At the nose of a robot's ram, this housing carries the gear on which the tool arm swivels. Positions count from the swivel axis, heights from the housing's underside. The gear's 93 mm flange rests at 12 mm height, with a 72 mm pilot and six M5 threads on an 82 mm circle. The ram's front plate stands 87 mm behind, with M6 threads at ±41.5 mm, heights 21 and 49, and 4 mm dowels midway.

A belt loop of 23 mm radius turns about a shaft at height 28, 16 to 26 mm off that plate, and rises between the fixings; a guard covers it, its foot held at height 59 by two M4 screws at ±41.5 mm, 28 mm off the plate. A sheet cover, 102.6 mm wide inside with a half-round nose, screws on at both sides with an M3 screw each, 8 mm off the plate at height 8. Two 8 mm stop pins hang below at 44 mm radius, 104 degrees either side of straight ahead. The tool is pushed up with 150 N, 200 mm out. Yearly: 300.

The thrust makes 30 N m, and any tilt of the gear's seat shows at the tool, so stiffness decides. I mill the housing from 6061-T6 plate, which gives a true seat and pilot in one piece with the fixing.

Two cheeks, 18.3 mm thick and 59 mm high, reach forward past the belt and hold the M6 screws and dowels. Between them the 12 mm floor is cut down to 2.5 mm, which leaves 2.6 mm under the belt.

A bare floor would be the soft spot between gear and cheeks. Walls 4.1 mm thick therefore rise to 42 mm beside the gear. They lift the section's second moment from about 1.5 to 12 cm⁴, and clear the gear's flange by 0.7 mm.

The M6 heads sink 10 mm into the cheeks and are reached from the front before the gear goes in. The outline follows the cover, and M3 threads in the sides hold its foot.

The part in build123d (millimetres):

```python
"""Swivel housing. Seat of the strain wave gear, with two cheeks that reach back past the belt. Walls beside the gear carry the driving thrust's moment into them."""

import math
from build123d import *

def four(a, b, b0=0):
    return [(i * a, b0 + j * b) for i in (-1, 1) for j in (-1, 1)]


def pair(a, b):
    return [(-a, b), (a, b)]


def ring(d, angles):
    return [(d / 2 * math.cos(math.radians(a)), d / 2 * math.sin(math.radians(a))) for a in angles]


def shifted(pattern, da, db):
    return [(a + da, b + db) for a, b in pattern]


CENTRE = [(0, 0)]
PITCH = {3: 0.5, 4: 0.7, 5: 0.8, 6: 1, 8: 1.25}
CLEAR = {3: 3.4, 4: 4.5, 5: 5.5, 6: 6.6, 8: 9, 10: 11}
COUNTERBORE = {4: (8, 4.5), 5: (10, 5.5), 6: (11, 6.5), 8: (15, 9)}
LEAD_IN = 0.5
DOWEL_SEAT = {3: 2.98, 4: 3.98, 5: 4.98, 8: 7.98}  # reamed under size, so that the pin is pressed in
SWIVEL_Y = -190
NOSE_Y = -103
HEAD_W = 105
HEAD_T = 1.2
HEAD_FOOT_SCREW = [(NOSE_Y - SWIVEL_Y - 8, 8)]
HOUSING_W, HOUSING_T, CHEEK_X, CHEEK_L, CHEEK_H = HEAD_W - 2 * HEAD_T, 12, 33, 47, 59
HOUSING_WALL, HOUSING_SINK = (47.2, -12, 42), 10  # inner face, front end and height of the walls beside the gear; depth of the screw heads
HOUSING_BOLTS, HOUSING_DOWELS, GUARD_BOLTS = four(41.5, 14, 35), pair(41.5, 35), pair(41.5, -28)
BELT_WELL = (54, 39, 2.5)
GEAR_PILOT = 72
GEAR_BOLTS = ring(82, range(0, 360, 60))
STOP_R = 44
STOP_ANGLE = 104
STOP_PINS = ring(2 * STOP_R, (STOP_ANGLE - 90, 270 - STOP_ANGLE))


def top(z, pattern):
    return [Pos(x, y, z) for x, y in pattern]


def under(z, pattern):
    return [Pos(x, y, z) * Rot(180, 0, 0) for x, y in pattern]


def front(y, pattern):
    return [Pos(x, y, z) * Rot(90, 0, 0) for x, z in pattern]


def back(y, pattern):
    return [Pos(x, y, z) * Rot(-90, 0, 0) for x, z in pattern]


def left(x, pattern):
    return [Pos(x, y, z) * Rot(0, -90, 0) for y, z in pattern]


def right(x, pattern):
    return [Pos(x, y, z) * Rot(0, 90, 0) for y, z in pattern]


def flanks(x, pattern):
    return left(-x, pattern) + right(x, pattern)


def block(x0, x1, y0, y1, z0, z1, mode=Mode.ADD):
    with Locations((min(x0, x1), min(y0, y1), min(z0, z1))):
        Box(abs(x1 - x0), abs(y1 - y0), abs(z1 - z0), align=Align.MIN, mode=mode)


def drill(spots, d, depth):
    with Locations(*spots):
        Cylinder(d / 2, depth, align=(Align.CENTER, Align.CENTER, Align.MAX), mode=Mode.SUBTRACT)


def tap(spots, m, depth):
    """A blind thread, with its core hole three pitches deeper."""
    drill(spots, m, depth)
    drill(spots, m - PITCH[m], depth + 3 * PITCH[m])


def seat(spots, d, depth):
    """A bore that fits, with its lead-in."""
    drill(spots, d, depth)
    with Locations(*spots):
        Cone(d / 2, d / 2 + LEAD_IN, LEAD_IN, align=(Align.CENTER, Align.CENTER, Align.MAX), mode=Mode.SUBTRACT)


def outline(corners):
    """A flat shape from its corners; a third number rounds that corner."""
    points = [c[:2] for c in corners]
    clockwise = sum(a[0] * b[1] - a[1] * b[0] for a, b in zip(points, points[1:] + points[:1])) < 0
    with BuildSketch(mode=Mode.PRIVATE) as shape:
        Polygon(*(points[::-1] if clockwise else points), align=None)
        for radius in sorted({c[2] for c in corners if len(c) > 2}):
            fillet([v for v in shape.vertices() if any(c[2:] == (radius,) and math.dist(c[:2], (v.X, v.Y)) < 1e-6 for c in corners)], radius)
    return shape.sketch


def both_sides(half):
    return half + [(-c[0], *c[1:]) for c in reversed(half)]


def rectangle(x0, x1, y0, y1, r=0):
    return outline([(x, y, r) if r else (x, y) for x, y in ((x0, y0), (x1, y0), (x1, y1), (x0, y1))])


def along_z(shape, z0, z1, mode=Mode.ADD):
    extrude(Plane.XY.offset(z0) * shape, z1 - z0, dir=(0, 0, 1), mode=mode)


def nosed(half, rear, corner=0):
    """The plan of the head: round about the swivel axis, and straight back from there."""
    with BuildSketch(mode=Mode.PRIVATE) as shape:
        Circle(half)
        with Locations((0, rear / 2)):
            Rectangle(2 * half, rear)
        if corner:
            fillet(shape.vertices().group_by(Axis.Y)[-1], corner)
    return shape.sketch


half, rear, (well_w, well_l, floor), (wall_x, wall_y, wall_h) = HOUSING_W / 2, NOSE_Y - SWIVEL_Y, BELT_WELL, HOUSING_WALL
with BuildPart() as housing:
    along_z(nosed(half, rear), 0, wall_h)
    for s in (-1, 1):
        block(s * CHEEK_X, s * half, rear - CHEEK_L, rear, 0, CHEEK_H)
    room = [(HOUSING_W, -HOUSING_W), (HOUSING_W, wall_y), (wall_x, wall_y), (wall_x, rear - CHEEK_L, 10.5), (CHEEK_X, rear - CHEEK_L), (CHEEK_X, rear)]
    along_z(outline(both_sides(room)), HOUSING_T, wall_h, Mode.SUBTRACT)
    along_z(rectangle(-well_w / 2, well_w / 2, rear - well_l, rear + 20, 10.5), floor, HOUSING_T, Mode.SUBTRACT)
    seat(top(HOUSING_T, CENTRE), GEAR_PILOT, HOUSING_T)
    drill(under(0, GEAR_BOLTS), CLEAR[5], HOUSING_T)
    drill(under(0, STOP_PINS), DOWEL_SEAT[8], HOUSING_T)
    drill(back(rear, HOUSING_BOLTS), CLEAR[6], CHEEK_L)
    drill(front(0, HOUSING_BOLTS), COUNTERBORE[6][0], rear - CHEEK_L + HOUSING_SINK)
    drill(back(rear, HOUSING_DOWELS), DOWEL_SEAT[4], 10)
    drill(top(CHEEK_H, shifted(GUARD_BOLTS, 0, rear)), 4, CHEEK_H - HOUSING_BOLTS[1][1])
    tap(flanks(half, HEAD_FOOT_SCREW), 3, 5.6)

result = housing.part
```
